When no expansion card is fitted, its slot in a server's rear wall needs a cover that still lets warm air out. The slot lies flat. Millimetres; x from the face of the screw ledge, y back from the wall's inner face, z from the slot's lower edge.
- The seat is made for a full-height PCIe bracket, 120 long, 18.42 wide and 0.86 thick, with a tab 11.43 deep. The cover must fit and come out like one.
- Ledge: the cover bears on it at x 0; M3 pan-head screw at y 5.08, z 18.42, driven along x.
- Wall opening: x 6 to 108, z 2.2 to 16.2.
- Far end: a bridge at x 114 to 118, centred on z 9.2, leaves 1.2 between itself and the wall's inner face and takes a tongue 10.2 wide.
- Fan pressure is below 80 Pa.
- 3,000 a year.

The seat already suits a card bracket, so the blank copies that outline: 0.86 thick, with a tongue 8 long for the bridge and a tab folded back against the ledge. The tongue has 0.34 of play under the bridge. The screw's notch, 4.42 wide, is open to the tab's upper edge.

What remains free is the venting. Twelve windows of 5 x 10, on a pitch of 8, all lie within the wall's opening. Together they open about 590 mm², or 41 percent of it, and leave bars 3 wide. Their corners are rounded by 1.

The material is galvanised steel, which needs no paint and earths through the screw. One shape with twelve equal holes suits a small press die: pierce in one station, blank in the next, then fold the tab on a brake.

CAD program (FreeCAD, mm):

```python
"""Slot blank. The ledge's face is at x = -197, the wall's inner face at y = 0 and the slot's lower edge at z = 16.79; REAR_Y cancels out."""

import math

import FreeCAD as App
import Part
from FreeCAD import Vector

T, R = 1, 1  # T: the vents' corner radius, and how far beyond the ledge's face the outline starts; R: inside bend radius
REAR_Y = 408
BLANK_T, BLANK_L, BLANK_W, TONGUE_L, TONGUE_W = 0.86, 120, 18.42, 8, 10.19
CARD_TAB, CARD_TAB_L, CARD_JOG, CARD_NOTCH = (2.54, 21.59), 11.43, 3, 4.42  # CARD_TAB: its edges, above the bracket's lower edge
CARD_X, CARD_Z = -197, 26  # CARD_X: face of the ledge that the bracket is screwed to
CARD_LOW, CARD_TIP = CARD_Z - BLANK_W / 2, CARD_X + BLANK_L
CARD_SCREW_Y, CARD_SCREW_Z = REAR_Y + 5.08, CARD_LOW + BLANK_W
BLANK_VENT, BLANK_VENT_X = (5, 10), [-184 + 8 * i for i in range(12)]


def blank_outline(start):
    """The card bracket in x and z, from its tab's end at start round its tongue and back."""
    def edge(tab, side):
        strip, tongue, jog = CARD_Z + side * BLANK_W / 2, CARD_Z + side * TONGUE_W / 2, CARD_X + CARD_JOG
        return [(start, tab), (jog, tab), (jog + tab - strip, strip), (CARD_TIP - TONGUE_L, strip), (CARD_TIP - TONGUE_L, tongue), (CARD_TIP, tongue)]
    return edge(CARD_LOW + CARD_TAB[0], -1) + edge(CARD_LOW + CARD_TAB[1], 1)[::-1]


points = [Vector(x, -CARD_TAB_L, z) for x, z in blank_outline(CARD_X - T)]
outline = Part.Face(Part.makePolygon(points + points[:1])).extrude(Vector(0, 2 * CARD_TAB_L, 0))

vent = Part.makeBox(
    BLANK_VENT[0], 2 * CARD_TAB_L, BLANK_VENT[1],
    Vector(-BLANK_VENT[0] / 2, -CARD_TAB_L, CARD_Z - BLANK_VENT[1] / 2),
)
vent = vent.makeFillet(T, [e for e in vent.Edges if abs(e.tangentAt(e.FirstParameter).y) > 0.99])
vents = [vent.translated(Vector(x, 0, 0)) for x in BLANK_VENT_X]

# the screw's notch is open to the tab's upper edge
notch_y, notch_r = CARD_SCREW_Y - REAR_Y, CARD_NOTCH / 2
notch_start = Vector(CARD_X, notch_y - notch_r, CARD_SCREW_Z)
notch_end = Vector(CARD_X, notch_y + notch_r, CARD_SCREW_Z)
notch_up = Vector(0, 0, CARD_NOTCH)
notch = Part.Face(Part.Wire([
    Part.Arc(notch_start, Vector(CARD_X, notch_y, CARD_SCREW_Z - notch_r), notch_end).toShape(),
    Part.makePolygon([notch_end, notch_end + notch_up, notch_start + notch_up, notch_start]),
])).extrude(Vector(-BLANK_T, 0, 0))


def bend(radius):
    """Quarter arc of the bend between ledge and wall."""
    circle = Part.Circle(Vector(CARD_X + R, R, CARD_LOW), Vector(0, 0, 1), radius)
    return Part.Arc(circle, math.pi, 1.5 * math.pi).toShape()


profile = Part.Wire([
    bend(R),
    Part.makePolygon([
        Vector(CARD_X + R, 0, CARD_LOW),
        Vector(CARD_TIP, 0, CARD_LOW),
        Vector(CARD_TIP, -BLANK_T, CARD_LOW),
        Vector(CARD_X + R, -BLANK_T, CARD_LOW),
    ]),
    bend(R + BLANK_T),
    Part.makePolygon([
        Vector(CARD_X - BLANK_T, R, CARD_LOW),
        Vector(CARD_X - BLANK_T, CARD_TAB_L - BLANK_T, CARD_LOW),
        Vector(CARD_X, CARD_TAB_L - BLANK_T, CARD_LOW),
        Vector(CARD_X, R, CARD_LOW),
    ]),
])
blank = Part.Face(profile).extrude(Vector(0, 0, CARD_TAB[1]))
blank = blank.common(outline).cut(vents + [notch]).removeSplitter()

result = blank
Part.show(result)
```
